Five lines of 16, 12, 10, 9 and 8 mm run along the inside of a floor track, from its supply end to its far end. They never move, but they need a tray that keeps them off the floor and out of the way of the carriage.

One length of tray spans four cross feet. From the middle of the length, the feet lie at ±350 and ±1,050 mm, and each is 120 mm wide on top. The outer two are shared with the next length. Each foot has M6 threads 30 mm either side of its middle, all on one line.

Across the track, the free strip runs from 76 mm on one side of that line to 112 mm on the other. Moving parts pass 98 mm above the feet. Dust and some spatter fall in. We use 100 a year, and the lines must go in from above.

Laying lines in from above calls for an open channel. I fold it from 1.9 mm galvanised sheet, which needs no paint in a dusty place.

It is 2,098 mm long, so two lengths meet over the middle of a shared foot with 2 mm between them, and neither end hangs free. Four 7.5 mm holes on the centreline, at ±380 and ±1,020 mm, meet one thread on each foot. On the shared feet this leaves the other thread for the next duct. The holes give M6 screws 0.75 mm of play each way.

The channel is 146 mm wide, 142 mm inside. The five lines add up to 55 mm, so they lie side by side without crossing and leave room for the screw heads. The walls are 32 mm high, twice the thickest line, and stay far below the moving parts. They also stiffen the sheet across the 580 mm gaps between the feet.

The part in build123d (millimetres):

```python
"""Cable duct."""

from build123d import *

GALV = 1.9
BEND = 1.25  # inside radius, in thicknesses
BOTH = (-1, 1)
FOOT_PITCH = 700
TROUGH_L = 3 * FOOT_PITCH - 2
TROUGH_SCREW_X = 30
TROUGH_HOLE_XS = [s * x for s in BOTH for x in (1.5 * FOOT_PITCH - TROUGH_SCREW_X, FOOT_PITCH / 2 + TROUGH_SCREW_X)]
DUCT_W = 146
DUCT_H = 32
UP = (Align.CENTER, Align.CENTER, Align.MIN)


def set_back(t):
    """From a flange's outer face to the start of its bend."""
    return (BEND + 1) * t


def flange(at, out, up, width, height, t, past=(0, 0)):
    """A right-angle bend and its flange. at: the middle of the sharp outer corner; past: how far the flat overlaps each end, to close a corner."""
    back = set_back(t)
    with BuildPart() as part:
        with BuildSketch(Plane.YZ):
            with Locations((-back, back)):
                Circle(back)
                Circle(back - t, mode=Mode.SUBTRACT)
            Rectangle(back, back, align=(Align.MAX, Align.MIN), mode=Mode.INTERSECT)
        extrude(amount=width / 2, both=True)
        with Locations((-width / 2 - past[0], 0, back)):
            Box(width + sum(past), t, height - back, align=(Align.MIN, Align.MAX, Align.MIN))
    return part.part.moved(Plane(at, x_dir=Vector(out).cross(Vector(up)), z_dir=up).location)


def channel(length, width, height, t):
    """A folded U along X that stands on z = 0."""
    with BuildPart() as part:
        Box(length, width - 2 * set_back(t), t, align=UP)
        for side in BOTH:
            add(flange((0, side * width / 2, 0), (0, side, 0), (0, 0, 1), length, height, t))
    return part.part


with BuildPart() as part:
    add(channel(TROUGH_L, DUCT_W, DUCT_H, GALV))
    with Locations(*[(x, 0) for x in TROUGH_HOLE_XS]):
        Hole(7.5 / 2, GALV)

result = part.part
```
